A spring strut pulls and pushes on the levelling board of a rotary tiller, which is only 3 mm sheet. Its bracket sits on the outside of the board, is 100 mm long and is held by two M10 bolts 64 mm apart. Design what goes under the nuts on the inside, so that the sheet doesn't tear or dish. When the board drops, the strut pulls the bracket away from it with about 320 N, and harder for a moment as its spring closes. Flying soil scours this side. There are two struts to a machine: 800 pieces a year.

Two loose washers would spread the pull over small rings of sheet. One strip under both nuts ties them together and clamps the board against the whole length of the bracket.

It is 100 mm long, the same as the bracket, and 50 mm wide, with 11 mm holes 64 mm apart. I make it 4 mm thick in S235, thicker than the sheet it backs, so the board is stiffest where the strut pulls. The corners have an 8 mm radius: a sharp corner would dig into the sheet as the board flexes.

The strip is flat, so it is laser-cut and painted, with no bending. It isn't welded on; the bolts hold it, and a worn one can be changed.

The model, in OpenSCAD:

```openscad
// Backing strip.

$fn = 96;

CLEAR = 11;  // clearance holes
BRACKET_L = 100;
BRACKET_BOLT = 32;
BACKING_T = 4;
BACKING_W = 50;
CORNER_R = 8;
eps = 0.01;

BRACKET_BOLTS = [[0, -BRACKET_BOLT], [0, BRACKET_BOLT]];

difference() {
    linear_extrude(BACKING_T)
        offset(r = CORNER_R)
            square([BACKING_W - 2 * CORNER_R, BRACKET_L - 2 * CORNER_R], center = true);

    for (p = BRACKET_BOLTS)
        translate([p[0], p[1], -eps])
            cylinder(d = CLEAR, h = BACKING_T + 2 * eps);
}
```
